- Sits above the inlet ball of a dosing pump, in the floor of the barrel. It limits the ball's rise, and all liquid entering the barrel passes it. Depths are from that floor.
- Valve block: PTFE, with a counterbore 9.2 mm across and 1.5 mm deep, then a thread M8 × 1 down to 9.5 mm.
- Ball: 5 mm glass, in a chamber 6.5 mm across, centre 13.7 mm deep when closed. It may rise 2 mm and must not block the flow when raised. The seat below it has a 3 mm bore.
- Piston: its flat face comes down to the floor on every stroke, so nothing may stand above it.
- Cleaning: users take this part out with a screwdriver to free the ball.
- Acids up to 1.8 g/mL, ethanol, water; 121 °C steam. No metal in the liquid.
- Annual quantity 5,000.

One slot does three jobs here: flow passage, ball stop and screwdriver slot. It is 2.5 mm wide and 5 mm long, milled through the full 9.5 mm.

- **Open when the ball is up:** the ball rests on the slot's long edges and covers only a 2.5 mm circle. The slot's area is 11.2 mm², so 6.3 mm² of its mouth stays clear at the two ends. The ball's shoulder narrows the way in: the gap from ball to slot edge grows from nothing at the sides to 0.8 mm at the ends, about 4.7 mm² in all. That is two thirds of the 7.1 mm² of the seat's bore, so the raised ball throttles the flow but does not block it. A round hole would be shut by the ball.
- **Length, 9.5 mm:** this stops the ball after 2.0 mm of lift.
- **Head, 9 × 1.5 mm:** it fills the counterbore flush with the floor, and its underside sets the depth, so the lift does not depend on how hard the screw is tightened.
- **Relief under the head:** 1.5 mm long, so the thread can run out and the head seats fully.

Liquid stands on both sides at the same pressure, so the screw carries little load. PTFE is soft but strong enough, and resists the acids. The screw is turned and threaded from rod.

The model, in CadQuery:

```python
"""Inlet screw."""

import cadquery as cq

SLIP = 0.1
FINE = 1
CHAMBER_D = 6.5
SCREW_D = 8
SCREW_L = 7.5
INLET_SCREW_L = 9.5
SCREW_HEAD_D = 9
SCREW_HEAD = 1.5
SCREW_RELIEF = 1.5
SCREW_SLOT = 2.5
SCREW_SLOT_L = 5

NOSE_R = (CHAMBER_D - SLIP) / 2
SCREW = [(NOSE_R, -SCREW_L), (SCREW_D / 2, 0.7 - SCREW_L), (SCREW_D / 2, -SCREW_HEAD), (SCREW_HEAD_D / 2, -SCREW_HEAD), (SCREW_HEAD_D / 2, 0)]
INLET_SCREW = [(NOSE_R, -INLET_SCREW_L), *SCREW]
SCREW_NECK = SCREW_D - 1.3 * FINE
profile = INLET_SCREW
slot_depth = INLET_SCREW_L

part = (
    cq.Workplane("XZ")
    .polyline([(0, profile[0][1]), *profile, (0, 0)])
    .close()
    .revolve(360, (0, 0, 0), (0, 1, 0))
)
neck = (
    cq.Workplane("XY")
    .workplane(offset=-SCREW_HEAD - SCREW_RELIEF)
    .circle(SCREW_D)
    .circle(SCREW_NECK / 2)
    .extrude(SCREW_RELIEF)
)
slot = cq.Workplane("XY").slot2D(SCREW_SLOT_L, SCREW_SLOT).extrude(-slot_depth)

result = part.cut(neck).cut(slot)
```
